- Top member of a gripper, hung under a robot's tool face.
- Datum: the middle of the tool face, which is 90 mm wide and 310 long. Four M10 screws come down at ±30 across and ±141 along. For location it has a reamed 8 mm hole and an 8 mm slot, 13 deep, on the centre line at ±141.
- Below hang two blocks, each on two M8 at ±14 across and ±190 along, and four 14 mm posts on M8 at ±34 and ±258.
- A sensor box stands on top, on two M4 at 168 and 256 along.
- Sensor leads of 2.6 mm run along both sides and must not hang loose.
- Load: gripper and group pull down with 2.7 kN in the hardest stop.
- 40 a year. Every gram is moved.

Every gram here is carried on each stroke, so I mill a 23 mm plate of 6061, 90 x 570, and clear out what does not work. The middle is backed by the tool face, so it gets an open slot of 60 x 250. Near the ends, two pockets of 62 x 40 leave a 4 mm floor.

The ends bend. If the posts took the whole load, each end would see 1.35 kN x 52 mm = 70 Nm at the pocket's edge, and 1.35 kN x 117 mm = 158 Nm at the tool face's screws, where the section is fuller: under 30 MPa at both.

M10 threads go right through for the tool face's screws. Two dowels are pressed 12 deep and stand up into its hole and slot. Screws for blocks and posts are counterbored from above.

Below the top 12 mm the sides step in by 3. Under that lip a groove 2.3 high and 3 deep takes the leads. It is 0.3 lower than a lead, so that they are pressed in and stay. A groove 3 high would leave them 0.4 of play, and as it is open to the side, a sideways start or stop could throw the lead out.

The part in CadQuery (millimetres):

```python
"""Carrier. Top face on z = 0."""

import cadquery as cq

LEAD_IN = 0.5
PRESS = 0.02  # a dowel's tight hole is reamed so much under size (P7)
PITCH = {4: 0.7, 5: 0.8, 6: 1, 8: 1.25, 10: 1.5, 12: 1.75, 16: 2, 25: 1.5}
CORE = {4: 3.3, 5: 4.2, 6: 5, 8: 6.8, 10: 8.5, 12: 10.2, 16: 14, 25: 23.5}
CLEAR = {4: 4.5, 5: 5.5, 6: 6.6, 8: 9, 10: 11, 12: 13.5, 16: 17.5}
SINK = {4: (8, 4.5), 5: (10, 5.5), 6: (11, 6.5), 8: (14, 9), 10: (17.5, 11), 12: (20, 13)}
DOWEL, DOWEL_L = 8, 24
WEB_FLOOR = 4
LIGHT_R = 10
SHORT_THREAD = 12
TOOL_SCREWS = [(x, y) for x in (-30, 30) for y in (-141, 141)]
TOOL_DOWELS = [(0, -141), (0, 141)]
CARRIER_W, CARRIER_L, CARRIER_TOP, CARRIER_T, CARRIER_STEP, CARRIER_R = 90, 570, 12, 23, 3, 5
CARRIER_GROOVE = (490, 2.3, 3)  # length, width and depth, along each side; leads of 2.6 are pressed in
CARRIER_SLOT = (60, 250)
CARRIER_POCKETS = [((0, s * 226), (62, 40)) for s in (-1, 1)]  # in its top
POST_X = 34
POST_Y = 258
POST_SINK = 5
RISER_Y = 190
RISER_X = (-14, 14)
BOX_Y = 212
BOX_SCREWS = [(0, -44), (0, 44)]
POSTS = [(x, y) for y in (-POST_Y, POST_Y) for x in (-POST_X, POST_X)]
RISER_SCREWS = [(x, y) for y in (-RISER_Y, RISER_Y) for x in RISER_X]
BOX_TAPS = [(x, BOX_Y + y) for x, y in BOX_SCREWS]


def dowel_hole(body, points, d, depth):
    """The tight side of a dowel: reamed, blind, with room for the reamer's end."""
    reamed, pilot = d - PRESS, d - 0.2
    return (
        body.pushPoints(points)
        .hole(pilot, depth + 2)
        .pushPoints(points)
        .cskHole(reamed, reamed + 2 * LEAD_IN, 90, depth)
    )


def tapped(body, points, m, depth):
    """A blind thread, drilled three pitches deeper."""
    return body.pushPoints(points).cboreHole(CORE[m], m, depth, depth + 3 * PITCH[m])


def sunk(body, points, m, sink=None):
    """A counterbored hole for a cap screw."""
    return body.pushPoints(points).cboreHole(CLEAR[m], SINK[m][0], sink or SINK[m][1])


def rounded_block(middle, size, height, radius):
    """A block down from z = 0, with rounded upright edges."""
    return cq.Workplane("XY").center(*middle).rect(*size).extrude(-height).edges("|Z").fillet(radius)


GROOVE_CUTTER = 25  # the carrier's grooves run out in its curve
GROOVE_X = CARRIER_W / 2 - CARRIER_STEP - CARRIER_GROOVE[2] + GROOVE_CUTTER / 2

top = rounded_block((0, 0), (CARRIER_W, CARRIER_L), CARRIER_TOP, CARRIER_R)
core = rounded_block(
    (0, 0), (CARRIER_W - 2 * CARRIER_STEP, CARRIER_L - 2 * CARRIER_STEP), CARRIER_T, CARRIER_R
)
slot = cq.Workplane("XY").slot2D(CARRIER_SLOT[1], CARRIER_SLOT[0], 90).extrude(-CARRIER_T)
grooves = (
    cq.Workplane("XY", origin=(0, 0, -CARRIER_TOP))
    .pushPoints([(-GROOVE_X, 0), (GROOVE_X, 0)])
    .slot2D(CARRIER_GROOVE[0], GROOVE_CUTTER, 90)
    .extrude(-CARRIER_GROOVE[1])
)

part = top.union(core).cut(slot).cut(grooves)
for middle, size in CARRIER_POCKETS:
    part = part.cut(rounded_block(middle, size, CARRIER_T - WEB_FLOOR, LIGHT_R))

part = tapped(part, BOX_TAPS, 4, SHORT_THREAD)
part = part.pushPoints(TOOL_SCREWS).hole(10)
part = dowel_hole(part, TOOL_DOWELS, DOWEL, DOWEL_L / 2)
part = sunk(part, POSTS, 8, POST_SINK)
part = sunk(part, RISER_SCREWS, 8)

result = part
```
